- Turns a toy's drive through a right angle and slows it: 3.5 to 1 from the motor, then 3.6 to 1 to the axle.
- Datum: where the motor's axis crosses this part's own axis.
- Motor pinion: acetal, 8 teeth, module 0.5, tip radius 2.6 mm, from 5.07 to 9.07 mm along the motor's axis.
- Axle gear: acetal, 36 teeth, module 0.5, shift -0.3, tip radius 9.35 mm, 2 mm wide, centred on the datum plane, 11.5 mm away. The bearings may close the centres by 0.225 mm.
- Runs loose on a 2 mm steel pin between walls 5.4 mm to each side.
- On one side, from 2.6 mm outward, a rib stands 2.7 mm below the axis. It must keep a reversed part out.
- 1,000 rpm; 1.4 mN m stalled; no grease; nothing beyond a radius of 8.2 mm.
- 100,000 a year.

One moulding carries both wheels, so no joint has to pass torque between them. Nylon suits it because both partners are acetal, and unlike plastics wear each other less when dry.

The crown has 28 teeth on a 15.6 mm disc, standing between radii of 6.7 and 7.7 mm. They widen outward at the root, as a straight pinion asks. The disc's face is 2.8 mm from the motor's axis, 0.2 mm clear of the pinion's tips.

In the crown's middle stands the small wheel, with 10 teeth and a shift of +0.3 to strengthen them. Its roots are cut 0.15 mm deeper, which leaves 0.275 mm under the axle gear's tips when the bearings can take 0.225.

The hub is 10.6 mm long, 0.1 mm short of each wall, and takes the mesh's side thrust. The bore is 2.15 mm. Beyond the small wheel the hub is only 3.7 mm thick and passes over the rib; a reversed disc would land on it. Both sets of teeth lie in one mould half.

CAD program (build123d, mm):

```python
"""Crown gear."""

import functools
import math
from build123d import *

DRAFT = 1
LEAD_IN = 0.3
MODULE, PRESSURE_ANGLE, BACKLASH = 0.5, 20, 0.12
CROWN_TEETH = 28
STEP_TEETH = 10
STEP_SHIFT = 0.3
TIP_RELIEF = 0.075  # off the small wheel's tips
STEP_DEEP_ROOT = 0.15  # leaves 0.275 under the axle gear's tips; the bearings' play adds up to 0.225
CROWN_TIP_Y, CROWN_FACE_Y = 1.72, 2.8  # from the motor's axis
CROWN_D, CROWN_T = 15.6, 1.1
CROWN_TOOTH = ((6.7, 0.85, 0.42), (7.7, 1.4, 0.32))  # radius, width at root and tip, inside and outside
CROWN_BACK_Y, CROWN_END_Y, CROWN_HUB_D, CROWN_BORE, STEP_END_Y = 5.3, 5.3, 3.7, 2.15, -2.2  # the back takes the thrust


def cos(degrees):
    return math.cos(math.radians(degrees))


def tan(degrees):
    return math.tan(math.radians(degrees))


def outline(*points):
    """A face with straight sides."""
    with BuildSketch() as sketch:
        with BuildLine():
            Polyline(*points, close=True)
        make_face()
    return sketch.sketch


def disc(x, y, d):
    with BuildSketch() as sketch:
        with Locations((x, y)):
            Circle(d / 2)
    return sketch.sketch


def prism(face, z0, z1, angle=DRAFT):
    """The face raised or lowered from z0 to z1, its sides leaning in by the draft angle."""
    way = math.copysign(1, z1 - z0)
    with BuildPart() as solid:
        extrude(Pos(Z=z0) * face, abs(z1 - z0), dir=(0, 0, way))
        if angle:
            sides = [f for f in solid.faces() if abs(f.normal_at().Z) < 0.5]
            draft(sides, Plane((0, 0, z0), z_dir=(0, 0, way)), angle)
    return solid.part


def turned(*points):
    """A profile (radius, z) revolved about z."""
    with BuildPart() as solid:
        revolve(Plane.XZ * outline(*points), Axis.Z)
    return solid.part


def hole(x, y, d, mouth, floor, angle=0):
    """A round hole from its mouth to its floor, with a lead-in; it narrows by the draft angle."""
    lead = math.copysign(LEAD_IN, floor - mouth)
    return Pos(x, y) * turned((0, mouth), (d / 2 + LEAD_IN, mouth), (d / 2, mouth + lead), (d / 2 - abs(floor - mouth) * tan(angle), floor), (0, floor))


def spur(teeth, shift, relief=TIP_RELIEF, deeper=0):
    """Outline of an involute wheel with a tooth on +x."""
    pitch = MODULE * teeth / 2
    base, root, tip = pitch * cos(PRESSURE_ANGLE), pitch - MODULE * (1.25 - shift) - deeper, pitch + MODULE * (1 + shift) - relief
    thickness = MODULE * (math.pi / 2 + 2 * shift * tan(PRESSURE_ANGLE)) - BACKLASH / 2

    def involute(angle):
        return math.tan(angle) - angle

    def flank(r, tooth, side):
        half = thickness / 2 / pitch + involute(math.radians(PRESSURE_ANGLE)) - involute(math.acos(min(base / r, 1)))
        angle = 2 * math.pi * tooth / teeth + side * half
        return r * math.cos(angle), r * math.sin(angle)

    start = max(base, root)
    with BuildSketch() as sketch:
        with BuildLine():
            for k in range(teeth):
                for side in (-1, 1):
                    ThreePointArc(*[flank(r, k, side) for r in (start, (start + tip) / 2, tip)])
                    if root < base:
                        Line(flank(root, k, side), flank(base, k, side))
                Line(flank(tip, k, -1), flank(tip, k, 1))
                Line(flank(root, k, 1), flank(root, k + 1, -1))
        make_face()
    return sketch.sketch


@functools.cache
def make_crown_gear():
    """z = 0 on the motor's axis; the crown's teeth point to +z, and the small wheel stands in its middle."""
    face, back = -CROWN_FACE_Y, -CROWN_FACE_Y - CROWN_T
    with BuildPart() as tooth:
        for r, root, tip in CROWN_TOOTH:
            flank = [(root / 2, face - 0.2), (root / 2, face), (tip / 2, -CROWN_TIP_Y)]
            with BuildSketch(Plane.YZ.offset(r)):
                add(outline(*flank, *[(-y, z) for y, z in reversed(flank)]))
        loft(ruled=True)
    with BuildPart() as gear:
        add(prism(disc(0, 0, CROWN_D), back, face, 0))
        with PolarLocations(0, CROWN_TEETH):
            add(tooth.part)
        add(prism(spur(STEP_TEETH, STEP_SHIFT, deeper=STEP_DEEP_ROOT), face, -STEP_END_Y, 0))
        add(prism(disc(0, 0, CROWN_HUB_D), -STEP_END_Y, CROWN_END_Y))
        add(prism(disc(0, 0, CROWN_HUB_D + 0.7), back, -CROWN_BACK_Y))
        for mouth in (-CROWN_BACK_Y, CROWN_END_Y):
            add(hole(0, 0, CROWN_BORE, mouth, 0), mode=Mode.SUBTRACT)
    return gear.part


result = make_crown_gear()
```
